- Clamps a sliding lens support to the nose of a camera plate. Set by hand, often with gloves, and never with a tool.
- Datum: the support's front face, outward positive.
- Support: 4.5 mm thick, with an upright slot 5 mm wide at the front and 4.4 mm at the back.
- Behind it, the plate, of die-cast aluminium, has an M4 thread, 9 mm deep, in a hole 10.5 mm deep.
- The support must not slip under 20 N from a long lens.
- Nothing limits it in front.
- It shows on the finished product; outdoor use in dry weather.
- Quantity: 12,000 a year.

Fingers give about 0.3 N m on a 14 mm head. On an M4 thread that is about 0.3 / (0.2 × 0.004) = 375 N, and at a friction of 0.2 the plate's face alone holds 75 N against the 20 N asked.

The screw is turned from 6061-T6 bar in one piece and knurled. Its thinnest place is a 3 mm undercut behind the thread, where 375 N gives 53 MPa. That is low enough for aluminium, but the plate's thread is bare aluminium too, and two such threads gall when they are often tightened on each other. Before it is made, the screw must be changed to stainless steel 303, in one piece and to the same sizes.

The shank reaches 11.5 mm behind the shoulder. Of this 4.5 mm crosses the support and 7 mm enters the plate, so it can't touch the bottom of the hole.

A 9 mm shoulder bridges the 5 mm slot. It goes on as a neck 7 mm long, then comes the head, 14 mm across and 10 mm long. A cone is turned out of the head's end, 10 mm wide and 2.9 mm deep.

CAD program (CadQuery, mm):

```python
"""Thumbscrew. z = 0 on the lens support; M4, knurled head."""

import math
import cadquery as cq

FORK_T = 4.5


def slope(angle):
    return math.tan(math.radians(angle))


THUMB_DISH = 5
THUMB_PROFILE = [(1.6, -FORK_T - 7), (2, -FORK_T - 6.6), (2, -2), (1.5, -2), (1.5, 0), (4.5, 0), (4.5, 7), (6.5, 7), (7, 7.5), (7, 16.5), (6.5, 17)]

top = THUMB_PROFILE[-1][1]
screw = (
    cq.Workplane("XZ")
    .polyline([(0, THUMB_PROFILE[0][1]), *THUMB_PROFILE, (THUMB_DISH, top), (0, top - THUMB_DISH * slope(30))])
    .close()
    .revolve(360, (0, 0, 0), (0, 1, 0))
)

result = screw
```
